- Clamps a brush cutter's plastic guard under its 26 mm aluminium tube. The strap goes over the top.
- Datum: tube axis, and the line across it through two M6 screws, 23 mm either side.
- The screws pass down through the guard into a tapped plate beneath it. Each is tightened to about 1 kN, with a head 10 mm across.
- The guard's top face beside the tube lies 3 mm below the tube's axis. The strap must not bottom on it, or the tube would be loose.
- Wet grass, soil and stones.
- 60,000 a year.

The strap has to pull the guard up against the tube and keep pulling, so its ears stay off the guard. Their undersides sit 1 mm above the tube's axis, 4 mm clear of the plastic.

That leaves the ears in bending. From the screw's axis to where the strap meets the tube is about 9.6 mm, and the ear is 27 mm wide and 2.5 mm thick: 1,000 x 9.6 / 28 = 343 MPa. Soft drawing steel would yield at that, so it is S355. With the screw's direct pull added, that steel is at its yield of 355 MPa too. The ears may set slightly, so the clamp must be tested and the screws mustn't be tightened further.

The part is blanked, pressed over the tube's shape, trimmed, pierced with 6.6 mm holes and zinc plated. The saddle has the tube's 13 mm radius, so it bears all over and doesn't dent the thin tube. Its bends have an inside radius of 2.5 mm, equal to the thickness.

A tongue 24 mm wide runs on along the tube to 41 mm from the screws.

The part in CadQuery (millimetres):

```python
"""Guard strap."""

import cadquery as cq

CLEAR = {4: 4.5, 5: 5.5, 6: 6.6, 8: 9}
TUBE_D = 26
TUBE_R = TUBE_D / 2
STRAP_T = 2.5
STRAP_EAR = 1
STRAP_SCREWS = [(0, -23), (0, 23)]


def strap_section(grown=0):
    """What lies under the guard strap, or with grown under its top."""
    tube = cq.Workplane("YZ").circle(TUBE_R + grown).extrude(50, both=True)
    return (
        cq.Workplane("YZ", origin=(0, 0, -25))
        .rect(90, 25 + STRAP_EAR + grown, centered=(True, False))
        .extrude(50, both=True)
        .union(tube)
        .edges("|X")
        .edges(cq.selectors.BoxSelector((-60, -20, 0), (60, 20, 5)))
        .fillet(2 * STRAP_T - grown)
    )


STRAP_PLAN = [(-14, -32), (13, -32), (13, -12), (41, -12), (41, 12), (13, 12), (13, 32), (-14, 32)]

plan = (
    cq.Workplane("XY")
    .polyline(STRAP_PLAN)
    .close()
    .extrude(20)
    .edges("|Z")
    .edges(cq.selectors.BoxSelector((12, -13, 0), (14, 13, 20)))
    .fillet(2)
    .edges("|Z and (>X or >Y or <Y)")
    .fillet(3)
)

screw_holes = cq.Workplane("XY").pushPoints(STRAP_SCREWS).circle(CLEAR[6] / 2).extrude(5)

result = strap_section(STRAP_T).cut(strap_section()).intersect(plan).cut(screw_holes)
```
